A carriage climbs a mast at 81 mm/s, with a rubber buffer at each end of its travel. An inductive switch on the carriage must stop the motor before the buffer is met. This part is the fixed target, one at the bottom and one upside down at the top.

From the face that it is screwed to:
- The switch looks horizontally; its axis is 70 mm away when the carriage just touches the buffer
- The sensed face stands 2 mm from the switch, an M12 type with 4 mm range
- Two tapped M5 holes, 16 mm apart, lie 23 mm behind the sensed face
- After the signal the carriage runs on about 5 mm
- The signal must last while the buffer is squeezed

Need: 600 a year.

An angle does the whole job: a foot for the screws and an upright for the switch. It is laser-cut from 3.04 mm S235 and folded once. Mild steel gives an inductive switch its full range, and zinc plating keeps it from rusting.

The upright ends 90 mm from the mounting face. The switch therefore reaches its edge about 20 mm before the buffer is touched, against 5 mm of run-on. Below that edge the plate is unbroken, so the signal holds as the buffer gives.

At 30 mm wide it leaves 9 mm on each side of the 12 mm switch, enough for the carriage's side play. The foot is 32 mm long and points away from the switch, with two 5.5 mm holes.

The same piece serves both ends of the travel, because it is symmetrical across its width.

The model, in CadQuery:

```python
"""Sensing plate."""

import cadquery as cq

T3 = 3.04
BEND_R = {T3: 4}
CLEAR = {5: 5.5}  # clearance holes
BUFFER_H = 30
LIMIT_IN = 40
LIMIT_SCREWS = [(-23, -8), (-23, 8)]

inside = BEND_R[T3]
top = BUFFER_H + LIMIT_IN + 20

plate = (
    cq.Workplane("XZ")
    .moveTo(-32, 0)
    .lineTo(-(inside + T3), 0)
    .tangentArcPoint((0, inside + T3), relative=False)
    .lineTo(0, top)
    .lineTo(-T3, top)
    .lineTo(-T3, inside + T3)
    .tangentArcPoint((-(inside + T3), T3), relative=False)
    .lineTo(-32, T3)
    .close()
    .extrude(15, both=True)
)
holes = cq.Workplane("XY").pushPoints(LIMIT_SCREWS).circle(CLEAR[5] / 2).extrude(T3)
plate = plate.cut(holes)

result = plate
```
